Motion-capture cameras recognise a drone's heading by reflective balls at uneven places, and one of them has to stand with its centre 52 mm above the axis of a 25 mm carbon arm tube. The ball is 14 mm across, weighs 1.4 g and has a 4 mm hole from below to its centre; the tube can't be drilled, and both its ends are already fitted when this part goes on. A hand may brush the ball with 5 N. Needed: 3 a year.

The ball needs a thin, stiff post on a round tube that offers no hole and no free end. I print post and saddle as one piece in nylon powder and bond it on.

The saddle is a 2 mm shell, 16 mm long. It wraps less than half of the tube, so it sets down from above, and its length keeps the post from leaning along the tube. It can still turn round the tube, so the post is set upright with a square and the saddle taped down until the bond cures.

The post tapers from 8 mm at the tube to 4 mm just under the ball, so it hides little of the ball from the cameras. A 3.9 mm peg with a chamfered tip goes on to the ball's centre and sets its height. A 5 N brush gives 5 x 7.2 mm = 36 N mm at the peg's root, or about 6 MPa, and about 4 MPa at the thick end. Both are low for PA12.

The part in FreeCAD (millimetres):

```python
"""Long marker saddle."""

import math

import FreeCAD as App
import Part
from FreeCAD import Vector

TUBE_D = 25
LEAD_IN = 0.6
BALL_D = 14
PEG_D = 4
POST_ROOT = 8
SADDLE_LONG = 52
height = SADDLE_LONG

outer_r = TUBE_D / 2 + 2
half_width = math.sqrt(outer_r**2 - 4**2)
left = Vector(-8, -half_width, 4)
right = Vector(-8, half_width, 4)
arch = Part.Arc(left, Vector(-8, 0, outer_r), right).toShape()
chord = Part.LineSegment(right, left).toShape()
saddle = Part.Face(Part.Wire([arch, chord])).extrude(Vector(16, 0, 0))

post = Part.makeCone(
    POST_ROOT / 2,
    PEG_D / 2,
    height - (TUBE_D + BALL_D) / 2 - 0.2,
    Vector(0, 0, TUBE_D / 2),
)

peg = Part.makeCylinder((PEG_D - 0.1) / 2, height)
tip = [e for e in peg.Edges if e.CenterOfMass.z > height - 0.01]
peg = peg.makeChamfer(LEAD_IN, tip)

tube = Part.makeCylinder(TUBE_D / 2 + 0.02, 20, Vector(0, 0, -10))
tube = tube.rotated(Vector(0, 0, 0), Vector(0, 1, 0), 90)

result = saddle.multiFuse([post, peg]).cut(tube).removeSplitter()
Part.show(result)
```
